Two small pivots on a positioner's arm, one for a lever and one for a probe mount, swing less than 4° each way and need a bearing without end play that lives on a thin film of clean-room grease. Distances count outward from the arm's face: a hardened 5 mm pin stands out 15.5 mm, a 10 mm steel washer covers the first 0.5 mm, and the swinging aluminium part, whose inner face is at 0.6 mm, has a 6.5 mm bore from 1.5 to 13.6 mm with an 8.8 mm recess on the arm's side; disc springs with a 5.2 mm hole press inward with 37 N from 13.7 mm. The lever's pivot is the worse one, with 70 N from the mount and 27 N from a micrometer, together 97 N across the pin and 11.6 mm behind the arm's face. Yearly need: 600.

Because the load acts behind the arm's face, it tries to tip the bush on its pin, and length is what resists that. The bush is 13.2 mm long with its flange, all that washer and springs leave. Its outer end then bears 97 × 12.1 / 13.2 = 89 N and its inner end 186 N. At half the length they would bear 178 and 275 N.

An 8.5 mm flange, 1 mm thick, runs on the steel washer. Flange and outer end each stand 0.1 mm proud of the aluminium, so the springs' 37 N goes through bronze and no aluminium rubs.

The outside is 6.53 mm, a 0.03 mm press in the 6.5 mm bore. Pressing closes the hole by about 0.02 mm, so it is reamed to 5.07 mm and ends with 0.05 mm of play on the pin. A 0.2 mm chamfer starts the press.

It is turned from phosphor bronze, which suits slow swinging on a hardened pin with little grease.

The part in build123d (millimetres):

```python
"""Pivot bush. The flange seats on z = 0, which lies 1.5 mm out from the arm's face; z points outward."""

from build123d import *

WASHER_T = 0.5
BUSH_PRESS = 0.03
BUSH_CHAMFER = 0.2
BUSH_FLANGE_T = 1
BUSH_CLOSES = 0.02  # the press fit takes this off its bore
PIVOT_D = 5
PIVOT_L, PIVOT_DEPTH = 24, 8.5
PIVOT_SPRING_ROOM = 1.8
PIVOT_BUSH_D, PIVOT_PLAY = 6.5, 0.05  # the play on the pin once the bush is pressed in
PIVOT_FLANGE_D = 8.5
PIVOT_END = PIVOT_L - PIVOT_DEPTH
PIVOT_BUSH_SEAT = WASHER_T + BUSH_FLANGE_T
PIVOT_BUSH_END = PIVOT_END - PIVOT_SPRING_ROOM
STANDING = (Align.CENTER, Align.CENTER, Align.MIN)
HANGING = (Align.CENTER, Align.CENTER, Align.MAX)
inner = PIVOT_D + PIVOT_PLAY
outer = PIVOT_BUSH_D
flange = PIVOT_FLANGE_D
length = PIVOT_BUSH_END - PIVOT_BUSH_SEAT

with BuildPart() as bush:
    Cylinder((outer + BUSH_PRESS) / 2, length, align=STANDING)
    chamfer(bush.edges().sort_by(Axis.Z)[-1], BUSH_CHAMFER)
    Cylinder(flange / 2, BUSH_FLANGE_T, align=HANGING)
    Hole((inner + BUSH_CLOSES) / 2)

result = bush.part
```
